- Carries two wheels and rocks on a pin in a yoke. 160 a year.
- Datum: pin axis, which is x; y runs toward the wheels, z up.
- Two flanged bushes run on the 60 mm pin: 70 mm outside and 45 long, with flanges 85 mm across and 5 thick. They need grease, and the yoke hides the pin's height from outside.
- The yoke's cheeks are 126.4 mm apart. Its flat roof is 78.8 mm above the pin and reaches to y = ±70, with 10.5 mm radii in its corners. Rocking must end there, at 3 degrees.
- A gear case bears at each of y = ±95, with M16 bolts at x = ±40, z = 55 and -20, and at x = ±39.6, z = -86.7. Two 16 mm dowels are at x = ±40, z = 17.
- Each wheel pushes up with 66 kN at y = ±250.
- The floor is 165 mm below; keep 50 mm clear.

The beam has to be a square block with true faces at both ends, so I mill it from sawn S355. A casting would need a pattern and still be machined all over.

It is 190 mm long and 116 wide, which leaves the bushes' flanges 0.2 mm a side in the yoke. The lowest bolts set the underside at z = -107, 20 mm below them and 58 above the floor. The top is at z = 75 and meets the edge of the yoke's roof at 3 degrees. All four long edges have 7 mm chamfers, which clear the radii in the roof's corners.

At the pin's 70 mm bore the moment is 66 kN x 250 mm = 16.5 kN m. The metal above and below the bore carries it at about 32 MPa.

Grease enters low on one flank, below the yoke's cheeks. It passes to the middle and rises into the 26 mm gap between the bushes. The drilling from below is plugged.

The part in CadQuery (millimetres):

```python
"""Axle beam."""

import math
import cadquery as cq

WHEEL_D = 400
AXLE_Z = WHEEL_D / 2
PIN_Z = 165
PLUG_THREAD, PLUG_WAY, GREASE_Z = (10, 1, 12), 9, -83  # diameter, pitch, depth; drill; from the pin
AXLE_W, AXLE_L, AXLE_CHAMFER, AXLE_TOP, AXLE_BOTTOM = 116, 190, 7, 75, 107  # top and bottom from the pin
BUSH_D = 70
CASE_BOLTS = [(x, y) for x in (-40, 40) for y in (-20, 55)]
CASE_DOWELS, CASE_DOWEL_D = [(-40, 18), (40, 18)], 16
HUB_PCD = 256
HUB_HOLES = 10
COARSE = {3: 0.5, 4: 0.7, 5: 0.8, 6: 1, 8: 1.25, 10: 1.5, 12: 1.75, 16: 2, 20: 2.5}
TAP_DRILL = {3: 2.5, 4: 3.3, 5: 4.2, 6: 5, 8: 6.8, 10: 8.5, 12: 10.2, 16: 14, 20: 17.5}


def polar(r, angle):
    return r * math.cos(math.radians(angle)), r * math.sin(math.radians(angle))


def bolt_circle(d, count, start=None):
    return [polar(d / 2, (180 / count if start is None else start) + 360 * i / count) for i in range(count)]


def facing(origin, z_dir, x_dir=None):
    return cq.Plane(origin, x_dir or ((0, 1, 0) if z_dir[0] else (1, 0, 0)), z_dir)


def holes(body, plane, points, d, depth):
    """Round holes that go into the part from a plane."""
    return body.copyWorkplane(cq.Workplane(plane)).pushPoints(points).hole(d, depth)


def blind_threads(body, plane, points, d, depth):
    """Blind metric threads, drilled three pitches deeper."""
    body = holes(body, plane, points, d, depth)
    return holes(body, plane, points, TAP_DRILL[d], depth + 3 * COARSE[d])


def underside(z=0):
    return cq.Plane((0, 0, z), (1, 0, 0), (0, 0, -1))


def plugged_way(body, plane, length):
    """A drilling for oil or grease, tapped at its mouth."""
    body = holes(body, plane, [(0, 0)], PLUG_WAY, length)
    return holes(body, plane, [(0, 0)], PLUG_THREAD[0], PLUG_THREAD[2])


GREASE_WAYS = [(facing((-AXLE_W / 2, 0, GREASE_Z), (-1, 0, 0)), AXLE_W / 2 + 2), (underside(-AXLE_BOTTOM), AXLE_BOTTOM - BUSH_D / 2 + 1)]
HUB_BOLTS = bolt_circle(HUB_PCD, HUB_HOLES, 0)
TIE_BOLTS = HUB_BOLTS[2:4]


def axle_end(side):
    """A face for a gear case. Its points count from the wheels' axis, 35 above the pin, with y down."""
    return facing((0, side * AXLE_L / 2, AXLE_Z - PIN_Z), (0, side, 0), (side, 0, 0))


p = (
    cq.Workplane("XZ")
    .center(0, (AXLE_TOP - AXLE_BOTTOM) / 2)
    .rect(AXLE_W, AXLE_TOP + AXLE_BOTTOM)
    .extrude(AXLE_L / 2, both=True)
    .edges("|Y")
    .chamfer(AXLE_CHAMFER)  # clears the fillets of the yoke
)
p = holes(p, facing((AXLE_W / 2, 0, 0), (1, 0, 0)), [(0, 0)], BUSH_D, AXLE_W)
for side in (-1, 1):
    p = blind_threads(p, axle_end(side), CASE_BOLTS + TIE_BOLTS, 16, 35)
    p = holes(p, axle_end(side), CASE_DOWELS, CASE_DOWEL_D, 22)
for mouth, length in GREASE_WAYS:
    p = plugged_way(p, mouth, length)

result = p
```
